A camera with lens and light, about 0.33 kg, stands 83 mm out from a vertical tool plate that accelerates at 3 m/s². The part to design joins its side bracket to that plate and lets its height be set. One per machine, 200 a year.

Datum: camera centre, projected on the tool plate.
- Tool plate: M3 threads in two columns at x ±25, rows 17.5 mm apart; in the normal position two rows lie at y 15.5 and −2.
- Fine height setting: at least 8 mm without changing rows.
- Side bracket: 6 mm thick, 28 mm high, centred at x 17.5, with two M3 threads in its end at y ±8.
- Room: free down to y −37 and up to y 60.
- The camera's centre lies 75 mm from the bracket's end.

The weight pulls with 0.33 × 9.81 × 0.083 = 0.27 N m, which is little, but any tilt shows in the picture. So the foot bears on the plate over 68 × 50 mm and is held by four screws, two in each column.

Two upright slots, 3.4 mm wide with 26 mm between their end centres, take the screws. With rows 17.5 mm apart that leaves 8.5 mm of height setting. The slots are sunk 3.3 mm for the screw heads, and 4.7 mm of metal stays under them.

The bracket's two screws come from behind and are countersunk, so the foot still lies flat on the plate. Their heads stay clear of the slot beside them.

I mill it from 6061-T6 plate, 8 mm thick, which brings the camera to 83 mm. The slots are cut from the front, the countersinks from the rear.

CAD program (FreeCAD, mm):

```python
"""Camera foot. The origin is the middle of its back, 3 mm above the brief's datum; y is up, and z points away from the tool plate."""

import FreeCAD as App
import Part
from FreeCAD import Vector

CLEAR = {3: 3.4, 4: 4.5, 5: 5.5, 6: 6.6, 8: 9}
COUNTERBORE = {3: (6.5, 3.3), 4: (8, 4.4), 5: (10, 5.4)}
COUNTERSINK = 2.24  # head of ISO 10642, in diameters
CAMERA_Y = -45
CAMERA_W = 29
CAMERA_ROW_X = 25
CAMERA_FOOT, CAMERA_FOOT_Y, CAMERA_SLOT = (68, 50, 8), -42, 26
CHEEK_T = 6
CHEEK_SCREW_Y = 8
DOWN = Vector(0, 0, -1)


def level(points, z):
    return [Vector(x, y, z) for x, y in points]


def drill(points, out, d, depth, mouth=0):
    """Plain holes, with a 90 degree mouth of that diameter."""
    tools = []
    for p in points:
        tools.append(Part.makeCylinder(d / 2, depth, p, out * -1))
        if mouth:
            tools.append(Part.makeCone(mouth / 2, 0, mouth / 2, p, out * -1))
    return tools


def countersink(points, out, m, depth):
    return drill(points, out, CLEAR[m], depth, COUNTERSINK * m)


def pair(at, pitch):
    return [(at[0], at[1] + s * pitch / 2) for s in (-1, 1)]


def slot(x, z, length, width, depth):
    """An upright slot, with length between the centres of its ends."""
    r, h = width / 2, length / 2
    a, b = Vector(x + r, -h, z), Vector(x + r, h, z)
    c, d = Vector(x - r, h, z), Vector(x - r, -h, z)
    outline = Part.Wire([
        Part.LineSegment(a, b).toShape(),
        Part.Arc(b, Vector(x, h + r, z), c).toShape(),
        Part.LineSegment(c, d).toShape(),
        Part.Arc(d, Vector(x, -h - r, z), a).toShape(),
    ])
    return Part.Face(outline).extrude(Vector(0, 0, depth))


CHEEK_X = CAMERA_W / 2 + CHEEK_T / 2
CHEEK_SCREWS = pair((CHEEK_X, CAMERA_Y - CAMERA_FOOT_Y), 2 * CHEEK_SCREW_Y)

w, high, t = CAMERA_FOOT
foot = Part.makeBox(w, high, t, Vector(-w / 2, -high / 2, 0))
foot = foot.makeFillet(3, [e for e in foot.Edges if e.BoundBox.ZLength > t / 2])

head_d, head_depth = COUNTERBORE[3]
for x in (-CAMERA_ROW_X, CAMERA_ROW_X):
    foot = foot.cut(slot(x, 0, CAMERA_SLOT, CLEAR[3], t))
    foot = foot.cut(slot(x, t - head_depth, CAMERA_SLOT, head_d, head_depth))

for tool in countersink(level(CHEEK_SCREWS, 0), DOWN, 3, t):
    foot = foot.cut(tool)

result = foot.removeSplitter()
Part.show(result)
```
